Dusty air passes from a fixed suction duct into a removable bin, and this seal closes the gap between them. Both windows are 48 × 14 mm on one centre; around the duct's window is a raised flat seat of 56 × 22 mm, and the bin's drafted face stands 2.1 mm from it near the lower edge and 2.3 mm near the upper, with 0.3 mm of play either way. The bin slides down past the seal each time it is put back, led in by a bevel on its lower edge, and should go home with a light push of the hand; 100,000 are needed a year.

The gap varies with draft and play from about 1.8 to 2.6 mm, so the seal has to be soft and thicker than the widest gap. I take 3 mm EPDM foam. In the middle of its range it is squeezed by a quarter, and at the widest gap it still has about 0.4 mm.

The frame is 3.2 mm wide round an opening of 49 × 15 mm. That keeps it 0.5 mm back from the windows, out of the air stream, and its outside of 55.4 × 21.4 mm stays on the seat. At 10 kPa its 436 mm² press on the bin with about 4.4 N, little enough for the bin to slide.

It is die-cut from self-adhesive sheet and stuck to the duct. The face that the bin rubs past carries a slip film, so that the foam isn't dragged off its seat.

The model, in build123d:

```python
"""Inlet gasket."""

from build123d import *

INLET = (48, 14)
FOAM = 3
FOAM_WEB = 3.2


def rects(points, w, h, r=0, turn=0):
    with BuildSketch() as sketch:
        with Locations(*points):
            RectangleRounded(w, h, r, rotation=turn) if r else Rectangle(w, h, rotation=turn)
    return sketch.sketch


def frame(w, h, web, r):
    return rects([(0, 0)], w + 2 * web, h + 2 * web, r + web) - rects([(0, 0)], w, h, r)


sketch = frame(INLET[0] + 1, INLET[1] + 1, FOAM_WEB, 1)
thickness = FOAM

with BuildPart() as part:
    extrude(sketch, amount=thickness, dir=(0, 0, 1))

result = part.part
```
